Two of these carry a ride-on toy on its wheels. Turned over, the same plates become its rockers. 800 a year, indoors.

Datum: mid-length, footrest axis; heights as on wheels.

- Axles at ±295, height -29, for 100 mm wheels outside the plate. Each peg enters from outside: 19.9 mm across for 8.5 mm, then 11.9 mm right through. A boss 45 mm across and 9 mm thick, glued on the outer face round each peg, carries its socket on into the wheel.
- Tie rods inside, with tenons 14.9 x 8.5 mm: at ±325, height -29, and at ±245, height 0.
- Body: countersunk M6 screws from outside at ±162, height 0.
- Footrest: 25.4 mm dowel at the datum, carried by the body and not by the plate.

As a rocker it must swing at least 10 degrees each way before the wheels touch. Nothing may stick out past the wheels lengthwise. Loads: 280 N from the seat, and 2,700 N rearward on a wheel, 16 mm outside the plate.

The upper edge is the rocker: an arch of 1,000 mm radius with its crest 64 mm above the datum. The large radius keeps its centre well above the rider's centre of mass, so the toy rights itself. Turned over and level, the wheels hang 43 mm off the floor, and they touch at 13 degrees. Beyond the arch a 350 mm haunch runs down to 20 mm round tips. At 678 mm the plate stays inside the wheels' 690.

It is 12 mm birch plywood, routed and lacquered. Sockets for axles and rods are 9 mm deep, which leaves 0.5 mm under the tenons and 3 mm of wood. The sill load is to be tested.

The footrest's hole is 29 mm, so the dowel never bears on the plate. 

Countersinks and axle sockets are on the outer face, rod sockets on the inner. The plate is symmetrical end to end, so one program makes both sides.

The part in FreeCAD (millimetres):

```python
"""Chassis plate."""

import FreeCAD as App
import Part
from FreeCAD import Vector
from math import asin, cos, degrees, radians, sin

PLATE_T = 12  # chassis plates
EASE = 1  # broken edges of the plate
FOOTREST_Z = 79
FOOTREST_CLEAR = 29  # in the plates
PLATE_BELOW, PLATE_ABOVE = 49, 64
ARCH_R, ARCH_ANGLE, HAUNCH_R, TIP_R = 1000, 11.5, 350, 20
CHASSIS_SCREW_X = 162  # level with the footrest, so that they fit either way up
ROD_X = 325
INNER_ROD_X = 245  # level with the footrest, so that the body rests on them either way up
ROD_SOCKET_D, SOCKET_DEPTH = 15, 9  # rods and axles are tenoned into the plates
WHEEL_D, WHEEL_X = 100, 295
AXLE_END_D = 12
AXLE_SOCKET_D = 20
SINK_D = 12.6
CLEAR_D = 6.6
AXLE_Z = WHEEL_D / 2
SIDES = (-1, 1)
CHASSIS_SCREWS = [(k * CHASSIS_SCREW_X, 0) for k in SIDES]
RODS = [(k * x, up) for x, up in ((ROD_X, TIP_R - PLATE_BELOW), (INNER_ROD_X, 0)) for k in SIDES]
AXLES = [(k * WHEEL_X, AXLE_Z - FOOTREST_Z) for k in SIDES]


def on_arc(centre, radius, angle):
    return centre + Vector(radius * cos(radians(angle)), radius * sin(radians(angle)), 0)


def plate_outline():
    """The arch runs through a tighter haunch into the round tip; turned down, it is the rocker."""
    haunch_from = 90 - ARCH_ANGLE
    arch = Vector(0, PLATE_ABOVE - ARCH_R, 0)
    haunch = on_arc(arch, ARCH_R - HAUNCH_R, haunch_from)
    tip_from = degrees(asin((TIP_R - PLATE_BELOW - haunch.y) / (HAUNCH_R - TIP_R)))
    tip = on_arc(haunch, HAUNCH_R - TIP_R, tip_from)
    right = [
        Vector(tip.x, -PLATE_BELOW, 0),
        on_arc(tip, TIP_R, (tip_from - 90) / 2),
        on_arc(tip, TIP_R, tip_from),
        on_arc(haunch, HAUNCH_R, (tip_from + haunch_from) / 2),
        on_arc(haunch, HAUNCH_R, haunch_from),
    ]
    left = [Vector(-p.x, p.y, 0) for p in right]
    curves = [
        Part.LineSegment(left[0], right[0]),
        Part.Arc(right[0], right[1], right[2]),
        Part.Arc(right[2], right[3], right[4]),
        Part.Arc(right[4], Vector(0, PLATE_ABOVE, 0), left[4]),
        Part.Arc(left[4], left[3], left[2]),
        Part.Arc(left[2], left[1], left[0]),
    ]
    return Part.Wire([c.toShape() for c in curves])


plate = Part.Face(plate_outline()).extrude(Vector(0, 0, PLATE_T))
rims = [e for e in plate.Edges if e.BoundBox.ZLength < PLATE_T / 2]
plate = plate.makeFillet(EASE, rims)

holes = [Part.makeCylinder(FOOTREST_CLEAR / 2, PLATE_T)]
sink_depth = (SINK_D - CLEAR_D) / 2  # 90 degree countersink
for x, y in CHASSIS_SCREWS:
    holes.append(Part.makeCylinder(CLEAR_D / 2, PLATE_T, Vector(x, y, 0)))
    holes.append(
        Part.makeCone(CLEAR_D / 2, SINK_D / 2, sink_depth, Vector(x, y, PLATE_T - sink_depth))
    )
for x, y in AXLES:
    holes.append(Part.makeCylinder(AXLE_END_D / 2, PLATE_T, Vector(x, y, 0)))
    holes.append(
        Part.makeCylinder(AXLE_SOCKET_D / 2, SOCKET_DEPTH, Vector(x, y, PLATE_T - SOCKET_DEPTH))
    )
rod_sockets = [Part.makeCylinder(ROD_SOCKET_D / 2, SOCKET_DEPTH, Vector(x, y, 0)) for x, y in RODS]

result = plate.cut(holes + rod_sockets)
Part.show(result)
```
